A 24 V circuit board, 60 × 20 mm with 1 mm corner radii, is screwed onto the flat aluminium side of a hand-sized tool, and something must keep its underside from touching the metal. From the board's middle, its two M2 screws are at (-26.5, 6.5) and (11, -6.5) mm. The cover's side walls stand 21.5 mm apart, and two posts begin 31 mm ahead of the middle. It is dry inside and moderately warm. The yearly need is 200 pieces.

At 24 V almost any plastic film insulates well enough. What matters is that it lies flat under the screws and isn't pierced by a solder point. PET sheet of 0.5 mm does that and adds little height.

The outline follows the board with 0.1 mm to spare all round, 60.2 × 20.2 mm, so the board's edge doesn't overhang bare metal while both are centred. That leaves 0.65 mm to each side wall and 0.9 mm to the posts. The screws have 0.1 mm of play all round in each hole, so board and sheet can shift by 0.2 mm against each other, and by 0.4 mm at a corner if they skew. The board's edge may then stand out by up to 0.3 mm, but it stays the sheet's 0.5 mm above the metal and doesn't touch it. Two 2.2 mm holes let the board's own screws hold it, and because they lie on opposite sides, at unequal distances from the middle, the sheet fits one way only.

A laser cuts outline and holes in one pass without a tool, which suits 200 a year better than a cutting die.

CAD program (build123d, mm):

```python
"""Insulator."""

from build123d import *

BOARD_L = 60
BOARD_W = 20
BOARD_R = 1
BOARD_HOLES = [(-26.5, 6.5), (11, -6.5)]
BOARD_HOLE_D = 2.2
INSULATOR_T, INSULATOR_RIM = 0.5, 0.1


def board_outline(rim=0):
    with BuildSketch() as outline:
        RectangleRounded(BOARD_L + 2 * rim, BOARD_W + 2 * rim, BOARD_R + rim)
        with Locations(*BOARD_HOLES):
            Circle(BOARD_HOLE_D / 2, mode=Mode.SUBTRACT)
    return outline.sketch


with BuildPart() as sheet:
    extrude(board_outline(INSULATOR_RIM), INSULATOR_T)

result = sheet.part
```
